Please take on the front wheel that returns a rubber track, 300 a year.

Its axis is 166 mm above the ground and the track is 38 mm thick. The wheel runs between two rows of guide teeth, 25 mm high, with 24 mm between them at the root and 28 mm at the tips. The fixed axle is 35 mm. Two taper roller bearings, 35 × 72 × 18.25 mm, go in back to back, each behind a lip seal of 45 × 72 × 8 mm; their load centres then lie 61 mm apart. The fork's arms leave 115.7 mm between them.

The track can pull the wheel back with 42 kN, and in turns the ground pushes 6 kN sideways on its rim. It works in mud and grit.

Axis height less track thickness gives a radius of 128 mm. A rim 21 mm wide leaves 1.5 mm to the teeth on each side, and 2 mm chamfers lead it in between them.

The hub has to be much wider than the rim: 84 mm long and 96 mm across, with a bearing and a seal in each end. The pull puts 21 kN on each bearing, and the side push adds 6 × 128 / 61 = 12.6 kN at right angles. That makes 24.5 kN before thrust, against a static rating of 56 kN.

Turned from solid, a 34 kg slug would end as a wheel of about 6 kg. At 300 a year a pattern pays, so I cast it in ductile iron, which stands shocks. A 12 mm web joins rim and hub, with six 40 mm holes to save weight. The core leaves a 62 mm bore, and only the rim, hub ends and bearing seats are machined.

The model, in build123d:

```python
"""Idler, with its axle along Z and the origin in the wheel's middle. Each end of the hub takes a taper roller bearing and a lip seal. Back to back, the bearings bear 61 apart: the drive's peak pull
and 6 kN sideways on the rim put 26 kN on one, against a static rating of 56"""

from build123d import *

SIDES = (-1, 1)
LEAD_IN = 1
SEAT_GRIP = 0.015  # bearing seats in turning wheels are N7
IDLER_R = 128
IDLER_BEARING = (35, 72, 18.25)
IDLER_SEAL = (45, 72, 8)
IDLER_RIM_W, IDLER_RIM_H, IDLER_HUB_D, IDLER_HUB_W, IDLER_BORE = 21, 19, 96, 84, 62
IDLER_WEB, IDLER_HOLE, IDLER_HOLE_R = 12, 40, 82
CONE_BACK = IDLER_HUB_W / 2 - IDLER_SEAL[2]


def half_section(*corners):
    """The half section of a turned piece about Z. Corners are (diameter, z) or (diameter, z, chamfer)."""
    spots = [Vector(c[0] / 2, 0, c[1]) for c in corners]
    points = []
    for k, (corner, spot) in enumerate(zip(corners, spots)):
        neighbours = (spots[k - 1], spots[(k + 1) % len(spots)])
        points += [spot + (n - spot).normalized() * corner[2] for n in neighbours] if len(corner) > 2 else [spot]
    return Face(Wire.make_polygon(points))


def outline(*corners):
    """A flat outline for a sketch. Corners are (u, v) or (u, v, radius)."""
    face = Face(Wire.make_polygon([c[:2] for c in corners]))
    for c in corners:
        if len(c) > 2:
            face = face.fillet_2d(c[2], [face.vertices().sort_by_distance((c[0], c[1], 0))[0]])
    return face


ACROSS = Plane.XZ  # sketches in (x, z), normal -y
UP = (Align.CENTER, Align.CENTER, Align.MIN)


def idler_casting(stock=0.0):
    """The wheel's outside as it is cast, parted in its middle, with that much stock where it is turned. The hub is still solid here: the cored bore is cut below."""
    rim, hub, web = IDLER_RIM_W / 2 + stock, IDLER_HUB_W / 2 + stock, IDLER_WEB / 2
    inside = IDLER_R - IDLER_RIM_H
    half = [(IDLER_R + stock, rim), (inside + rim - web, rim), (inside, web, 6), (IDLER_HUB_D / 2 + 1, web, 8), (IDLER_HUB_D / 2, hub), (0, hub)]
    with BuildPart() as part:
        with BuildSketch(ACROSS):
            add(outline(*[(IDLER_R + 1.2 * stock, 0)] * (stock > 0), *half, *((c[0], -c[1], *c[2:]) for c in reversed(half))))
        revolve(axis=Axis.Z)
        with PolarLocations(IDLER_HOLE_R, 6, 30):
            for way in SIDES:
                Cone(IDLER_HOLE / 2, IDLER_HOLE / 2 + 1, IDLER_RIM_W, align=UP, rotation=(90 + 90 * way, 0, 0), mode=Mode.SUBTRACT)
    return part.part


end, seat = IDLER_HUB_W / 2, CONE_BACK - IDLER_BEARING[2]
bore = IDLER_BEARING[1] - SEAT_GRIP
half = [(0, end), (bore + 2 * LEAD_IN, end), (bore, end - LEAD_IN), (bore, seat), (IDLER_BORE, seat)]
with BuildPart() as part:
    add(idler_casting())
    chamfer(part.edges().filter_by(GeomType.CIRCLE).group_by(SortBy.RADIUS)[-1], 2)
    revolve(half_section(*half, *((d, -z) for d, z in reversed(half))), Axis.Z, mode=Mode.SUBTRACT)

result = part.part
```
